Hold a camera above a level deck so that its lens looks straight down at a gel 296 mm below, where the picture has 13 mm to spare. From the optical axis and the deck's top, the camera's flat back stands 27 mm behind the axis and has two M3 threads, 8 mm deep, 67.6 mm up and 15 mm to either side; the deck has two M4 threads 45 mm behind the axis, also 15 mm to either side, and a filter wheel turns between 1.6 and 7.6 mm above the deck, its rim reaching 22 mm behind the axis. Camera and lens weigh 186 g, students reach in beside them to turn the wheel, and 250 cabinets are built a year.

Two pairs of threads at right angles ask for an L, and at 250 a year that is one laser-cut blank of 1.5 mm DC01 with one bend. It is 54 mm wide, with an upright of 81.6 mm and a foot of 30 mm.

The foot points away from the camera. Turned forward it would run under the wheel, where an M4 head on 1.5 mm sheet does not fit into 1.6 mm. This way the upright clears the rim by 5 mm and the screws can be reached from above.

No ribs are needed. The camera's weight gives 0.186 x 9.81 x 27 = 49 N mm, which tilts the upright by about 49 x 67.6 / (210,000 x 15.2) = 0.001 rad. At the gel that is 0.3 mm of the 13 mm to spare.

Clearance holes of 3.4 and 4.5 mm leave a little play for aiming the lens. The blank is tumbled because hands pass its edges, then powder coated against rust.

The model, in FreeCAD:

```python
"""Camera bracket. The origin lies on the deck's top, in the plane of the camera's back, 27 mm behind the optical axis; y points away from the camera, z up."""

import FreeCAD as App
import Part
from FreeCAD import Vector

plate = 1.5
clear3 = 3.4
clear4 = 4.5
deck = 401
wheel_t = 6
filter_t = 4
wheel_z = deck + 1.6
lens_z, lens_length, camera_w = wheel_z + wheel_t + filter_t + 1, 38, 54
camera_z = lens_z + lens_length
camera_holes = (-15, 15)


def round_bend(shape, y, z, radius):
    """Round the edge along x that runs through (y, z)."""
    middle = Vector(0, y, z)
    edges = [e for e in shape.Edges if e.CenterOfMass.distanceToPoint(middle) < 1e-4]
    return shape.makeFillet(radius, edges)


screws = camera_z + 17 - deck
height, depth = screws + 14, 30
section = [(0, 0), (depth, 0), (depth, plate), (plate, plate), (plate, height), (0, height), (0, 0)]
profile = Part.makePolygon([Vector(-camera_w / 2, y, z) for y, z in section])
bracket = Part.Face(profile).extrude(Vector(camera_w, 0, 0))
bracket = round_bend(bracket, 0, 0, 2 * plate)
bracket = round_bend(bracket, plate, plate, plate)

holes = []
for x in camera_holes:
    holes.append(Part.makeCylinder(clear4 / 2, 4, Vector(x, 18, -2)))
    holes.append(Part.makeCylinder(clear3 / 2, 4, Vector(x, -2, screws), Vector(0, 1, 0)))

result = bracket.cut(holes)
Part.show(result)
```
